A cylindrical underwater camera has to lie firmly on the tilting cradle of a towed sled. This part carries it.

Distances run forward from the tilt axis, and up from the mounting pads.
- Pads: four M5 threads on the centreline at 41.6, 91.6, 127.3 and 177.3 mm, 13 mm deep.
- Camera axis: 68.5 mm up. Its body is 89 mm in diameter as far as 103 mm, then widens to 101 mm at 115 mm; its face is at 153 mm.
- Two steel bands, 12 mm wide, at 16 and 66 mm, go round the camera and under this part. Rubber strips 1 mm thick keep them off the camera. A slot in the rear pad, 1.5 mm deep from 47 to 86 mm, lets the front band pass.
- Load: 120 N in a 3 g landing, with two small lasers on the camera.
- No bare metal may touch the anodised camera. Seawater, 300 m.
- 20 a year.

Acetal keeps metal off the anodising, and at 20 a year it is milled from a block in two set-ups.

The piece is a plate 64 mm wide, 186 mm long and 10 mm thick, long enough for all four screws. Its first 100 mm rises to 34 mm and is hollowed to the body's 89 mm. The saddle cradles 78° of the camera's round and stops 3 mm short of the cone. Ahead of it only the plate remains, 8 mm below the wider head.

Three screws lie under the camera, so their heads are sunk to a seat 4.5 mm above the underside; a 5 mm head ends below the plate's top. The fourth, ahead of the camera's face, sits on top of the plate.

The edges of the underside are rounded by 5 mm, so the bands slide round them and pull evenly.

The part in OpenSCAD (millimetres):

```openscad
// Camera bed.

$fn = 96;
eps = 0.01;

// [y, z] about the tilt axis; the angle rises from the tow direction.
function polar(radius, angle) = [-radius * cos(angle), radius * sin(angle)];

CLEARANCE = 5.5;    // M5
COUNTERBORE = 10;
INDEX_STEP = 7.5;
INDEX_FIRST = 3.75;
INNER_RING = 104;
MID_RING = 172;
// the hole on each ring that holds the cradle at its least tilt
INNER_CRADLE_HOLE = 10;
MID_CRADLE_HOLE = 7;

function index_hole(ring, number) = polar(ring, INDEX_FIRST - INDEX_STEP * number);

FRONT_MOUNT = index_hole(MID_RING, MID_CRADLE_HOLE);
REAR_MOUNT = index_hole(INNER_RING, INNER_CRADLE_HOLE);
TILT = atan2(REAR_MOUNT[1] - FRONT_MOUNT[1], REAR_MOUNT[0] - FRONT_MOUNT[0]);  // 21 below the horizon
MOUNT_Z = [for (p = [FRONT_MOUNT, REAR_MOUNT]) -p[0] * cos(TILT) - p[1] * sin(TILT)];
BLOCK_SCREW = 25;
BED_T = 10;
BED_NOSE = 186;
BED_TAIL = 0;
BED_CORNER = 6;
BED_SEAT = 4.5;
BED_ROUND = 5;
BED_SCREWS = [for (z = MOUNT_Z, side = [1, -1]) z + side * BLOCK_SCREW];
BED_SUNK_SCREWS = [for (i = [1 : len(BED_SCREWS) - 1]) BED_SCREWS[i]];

// Camera bed
WIDTH = 64;
SADDLE = 100;
FLOOR = 14;
HEIGHT = 34;
CAMERA_D = 89;

// Looks up y; children are drawn in (x, -z).
module upper_face(y) {
    translate([0, y, 0]) rotate([-90, 0, 0]) children();
}

// An upright corner, round at its foot.
module corner(height) {
    rotate_extrude()
        polygon(concat(
            [[0, 0]],
            [for (i = [0 : 24]) let (a = i * 90 / 24)
                [BED_CORNER - BED_ROUND + BED_ROUND * sin(a), BED_ROUND - BED_ROUND * cos(a)]],
            [[BED_CORNER, height], [0, height]]
        ));
}

module blank(width, height) {
    upper_face(0)
        hull()
            for (x = [-width / 2 + BED_CORNER, width / 2 - BED_CORNER],
                 z = [BED_TAIL + BED_CORNER, BED_NOSE - BED_CORNER])
                translate([x, -z, 0]) corner(height);
}

// Holes from y = bottom out through the upper face.
module bore(spots, diameter, bottom, height) {
    upper_face(bottom)
        for (z = spots)
            translate([0, -z, 0]) cylinder(d = diameter, h = height - bottom + eps);
}

// A plate with a saddle for one instrument; y = 0 is its underside, whose edges are round for the bands to slide on.
module bed(diameter, sunk, width, saddle, floor_t, height) {
    difference() {
        blank(width, height);
        translate([-width, BED_T, saddle]) cube([2 * width, height, BED_NOSE]);
        translate([0, BED_T + floor_t + diameter / 2, -eps])
            cylinder(d = diameter, h = saddle + 2 * eps, $fn = 240);
        bore(sunk, COUNTERBORE, BED_SEAT, height);
        bore(BED_SCREWS, CLEARANCE, -eps, height);
    }
}

bed(CAMERA_D, BED_SUNK_SCREWS, WIDTH, SADDLE, FLOOR, HEIGHT);
```
